- The thumb presses here, for hours a day, with up to 30 N. The cap closes a pipette's button and passes the push to the shaft.
- Datum: the button's top rim.
- Shaft: it ends in a screw head 3.8 mm across, whose top stands 0.35 mm above the datum and has a 1.5 mm hexagon socket. Cap and button must spin on it without turning the shaft, which a click spring holds with 15 N mm.
- Button: bore 12.9 mm, with a ramped bead 12.4 mm across, 0.4 to 0.6 mm below the datum.
- A grip ring round the rim, 18 mm across at its top and level with the datum, must be kept on. Users pull it up with about 4.5 N.
- Inside the button, a clutch begins 1.65 mm below the datum.
- Wiped with 70% ethanol.
- 50,000 are needed each year.

A thumb wants a smooth, slightly domed face, and the shaft wants the push near its centre. Injection-moulded polypropylene gives both and resists the ethanol.

- **Pivot:** a small boss, 2.9 mm across, stands on the screw's head. Less the hexagon socket, it bears on 6.6 − 1.9 = 4.7 mm², so 30 N gives 6.4 MPa.
- **Free spin:** with friction of 0.25 at a mean radius of 1.15 mm, 30 N drags the shaft with 8.6 N mm. That is below the 15 N mm of the click spring, so the setting stays.
- **Skirt:** it reaches 1.5 mm into the button, 0.15 mm short of the clutch. Its 12.9 mm bead snaps behind the button's and holds against the pull on the ring.
- **Brim:** 17.4 mm across, it covers the rim and shuts in the grip ring.
- **Top:** it rises 2.7 mm to the middle. The underside is hollowed round the pivot to keep the wall even.

The model, in OpenSCAD:

```openscad
// Cap.

$fn = 96;

GRIP_Z = 5.4;
GRIP_H = 3.4;
CLUTCH_Z = 4;
CLUTCH_H = 3.15;
CAP_Z = GRIP_Z + GRIP_H;
SCREW_HEAD = 2;

pivot = CLUTCH_Z + CLUTCH_H + SCREW_HEAD - CAP_Z;

// Distance along the chords to each point.
function knots(p, i = 0, t = 0) =
    i == len(p) - 1 ? [t] : concat([t], knots(p, i + 1, t + norm(p[i + 1] - p[i])));

// Divided difference of points i to j.
function diff(p, t, i, j) =
    i == j ? p[i] : (diff(p, t, i + 1, j) - diff(p, t, i, j - 1)) / (t[j] - t[i]);

// End tangents follow the cubic through the four nearest points.
function first_tangent(p, t) =
    diff(p, t, 0, 1) + (t[0] - t[1]) * (diff(p, t, 0, 2) + (t[0] - t[2]) * diff(p, t, 0, 3));

function last_tangent(p, t, n) =
    diff(p, t, n - 1, n)
    + (t[n] - t[n - 1]) * (diff(p, t, n - 2, n) + (t[n] - t[n - 2]) * diff(p, t, n - 3, n));

// Settles the inner tangents until the curvature is continuous.
function relax(p, t, m, steps = 50) =
    steps == 0 ? m : relax(p, t, [
        for (i = [0 : len(p) - 1])
            if (i == 0 || i == len(p) - 1) m[i]
            else let (a = t[i] - t[i - 1], b = t[i + 1] - t[i])
                (3 * (b * diff(p, t, i - 1, i) + a * diff(p, t, i, i + 1))
                 - b * m[i - 1] - a * m[i + 1]) / (2 * (a + b))
    ], steps - 1);

// A smooth cubic curve through four or more points.
function spline(p, steps = 16) =
    let (
        n = len(p) - 1,
        t = knots(p),
        m = relax(p, t, [
            for (i = [0 : n])
                i == 0 ? first_tangent(p, t)
                : i == n ? last_tangent(p, t, n)
                : diff(p, t, i - 1, i)
        ])
    )
    concat([
        for (i = [0 : n - 1], k = [0 : steps - 1])
            let (u = k / steps, v = 1 - u, h = t[i + 1] - t[i])
                v * v * (1 + 2 * u) * p[i] + u * u * (3 - 2 * u) * p[i + 1]
                + h * u * v * (v * m[i] - u * m[i + 1])
    ], [p[n]]);

module cap() {
    rotate_extrude()
        polygon(concat(
            [[0, 1.3], [0.6, 1.3], [0.65, pivot], [1.45, pivot], [1.55, 1.25],  // pivot on the screw's head
             [4.6, 1.1], [5.2, 0.6], [5.25, -1.5], [6.2, -1.5], [6.47, -1.1],
             [6.47, -0.94], [6.16, -0.58], [6.16, 0], [8.7, 0]],
            spline([[8.68, 0.6], [8, 1.5], [6.6, 2.2], [3.5, 2.6], [0, 2.7]])
        ));
}

cap();
```
